A round steel plate, 8 mm thick and 756 mm across, hangs on two pivots, one at the front and one at the rear. The web you are to design joins the plate to one pivot. It stands on edge across the vehicle.

From the pivot's axis:

- The plate's underside is 30 mm above. The plate has a large window whose edge, 335 mm long between rounded corners, lies flush with the web's inner face. Outside that edge the plate reaches at least 262 mm to each side, for a web up to 15 mm thick.
- The pivot is a 20 mm pin in a plastic bush, 23 mm outside and 15 mm long, with a 30 mm flange on the inner side.

The pivot load is up to 3 kN in any direction across the pin. It comes from supports on the plate, 176 mm to either side. Expect damp and acid. We make 3,000 a year.

The window leaves the plate weak just where the pivot pulls, so the web also has to be the beam along that edge. It is 490 mm long at the top, past both ends of the window, and is welded to sound plate there.

It is laser-cut from 15 mm S235, the thickness that gives the 15 mm bush its full seat. Bending is greatest in the middle: 3 kN × 352/4 mm = 264 N m. There the web is 65 mm deep, 35 mm of it below the pivot. With the bush hole taken off and no help from the plate, that gives about 27 MPa. Toward the ends the bending fades, so the lower edge rises until only 25 mm is left.

The bush's finished hole is 23 mm. The carrier has two pivots that must share one line, and welding would disturb it, so the seats are bored and reamed in line through the finished carrier. A hole cut at its finished size would leave nothing to ream, so the laser cuts it at 21 mm, which leaves 1 mm all round.

CAD program (CadQuery, mm):

```python
"""Carrier web, lying flat: the pivot's axis is the z axis, and y points up toward the plate."""

import cadquery as cq

HEAVY = 15
LIGHT = 8
RING_Z = 640
RING_SKIM = 1
ROLLER_FLANGE = 11
ROLLER_Z = RING_Z + RING_SKIM - ROLLER_FLANGE
AXLE_FOOT_H = 6
PIVOT_Z = 586
WEB_X = 245
WEB_DROP = 35
CARRIER_TOP = ROLLER_Z - AXLE_FOOT_H
BUSH = (20, 23, 15, 30, 1.5)
SEAT_STOCK = 1  # left all round the bush's hole, which is bored and reamed to size in the welded carrier


def mirrored(corners):
    """The right half of an outline, followed by its mirror image."""
    return [*corners, *[(-x, y) for x, y in reversed(corners)]]


top = CARRIER_TOP - LIGHT - PIVOT_Z
web = (
    cq.Workplane("XY")
    .polyline(mirrored([(WEB_X, top), (WEB_X, top - 25), (50, -WEB_DROP)]))
    .close()
    .extrude(HEAVY)
)
web = web.edges("|Z").filter(lambda e: abs(e.Center().y - (top - 25)) < 0.01).fillet(10)
web = web.edges("|Z and <Y").fillet(100)
web = web.faces(">Z").workplane(origin=(0, 0, 0)).hole(BUSH[1] - 2 * SEAT_STOCK)

result = web
```
